- Shields six spring contacts in the foot of a gripper from fingers and knocks when it is off its arm.
- Heights are from the arm's mating plane. The contacts' tips end at 0.3 mm. They stand three by two at 2.54 mm pitch, in sleeves 1.4 mm across, on a circuit board above.
- The arm's contact island, 20 mm across, enters by 1 mm.
- The body's floor lies from 3.9 to 5.7 mm, with a 21 mm hole on the same axis.
- Round it sits a coupling ring with a 26.9 mm bore. The ring's top meets the floor at 3.9 mm and has a pocket on each side, in the direction of the contacts' rows of three, 30.2 mm over both, 6.2 wide and 1.3 deep. The ring is screwed on last.
- The contacts must move freely, whatever the board's position within 0.4 mm.
- 3,000 a year; indoors, handled by pupils.

To protect the tips, something must stand past them. The rim ends on the mating plane, 0.3 mm beyond the contacts, so a gripper put down on a bench rests on plastic. It doesn't keep fingers off: the recess is 21.5 mm across even at its deck, and a fingertip reaches the tips. No rim can, since the island needs 20 mm. So the gripper's designer is asked for a push-on silicone cover for its foot as well, to be worn whenever the gripper is off its arm. It is 39.6 mm inside, to grip the coupling ring's 40.8 mm outside: a soft moulding of this size can come out 0.4 mm wide, and still grips by 0.8 mm. It is 3.7 mm deep inside, so it lies flat on this part's rim and ends 0.2 mm short of the body's floor. If the cover is left off, the tips are within reach.

Inside the rim a deck lies 1.4 mm back, which leaves room for the arm's island. It is 1.6 mm thick and has one rounded opening, 7.5 × 4.9 mm at its narrow end. A single opening leaves 0.5 mm round the sleeves and avoids six small holes that would all have to line up with the board.

A collar 20.7 mm across rises into the floor's hole and centres the part. Two lugs lie in the ring's pockets and are trapped when the ring is screwed on, with no fastener of their own. The shape draws straight out of a plain two-part mould. PC-ABS takes the knocks, and the gate goes on the end of a lug, out of sight.

CAD program (CadQuery, mm):

```python
"""Contact boss. Shields the spring contacts; its rim stands past their tips."""

import cadquery as cq

BODY_Z = 3.9
WALL = 1.8
FLOOR_Z, FLOOR_HOLE_R = BODY_Z + WALL, 10.5
CONTACT_BOSS_R = 13.35
LUG_X, LUG_W, LUG_T, CONTACT_RECESS, CONTACT_WALL = 15.0, 6.0, 1.3, 1.4, 1.6
CONTACT_PITCH = 2.54
CONTACT_D = 1.4
CONTACT_PLAY = 0.5

inner, deck_top, pilot_r = CONTACT_BOSS_R - CONTACT_WALL, CONTACT_RECESS + CONTACT_WALL, FLOOR_HOLE_R - 0.15

lugs = (
    cq.Workplane("XY", origin=(0, 0, BODY_Z))
    .placeSketch(cq.Sketch().rect(2 * LUG_X, LUG_W).circle(inner + 0.5, mode="s"))
    .extrude(-LUG_T)
)

boss = (
    cq.Workplane("XZ")
    .polyline([
        (0, CONTACT_RECESS), (inner - 1, CONTACT_RECESS), (inner, 0),
        (CONTACT_BOSS_R - 0.03, 0), (CONTACT_BOSS_R, BODY_Z - LUG_T), (CONTACT_BOSS_R, BODY_Z),
        (pilot_r, BODY_Z), (pilot_r, FLOOR_Z - 0.6), (pilot_r - 0.3, FLOOR_Z - 0.3),
        (pilot_r - 1.2, FLOOR_Z - 0.3), (pilot_r - 1.3, deck_top), (0, deck_top),
    ])
    .close()
    .revolve(360, (0, 0, 0), (0, 1, 0))
    .union(lugs)
)

room = CONTACT_D + 2 * CONTACT_PLAY
opening = (
    cq.Workplane("XY", origin=(0, 0, deck_top))
    .placeSketch(
        cq.Sketch().rect(2 * CONTACT_PITCH + room, CONTACT_PITCH + room).vertices().fillet(room / 2)
    )
    .extrude(-CONTACT_WALL, taper=-2)
)

result = boss.cut(opening)
```
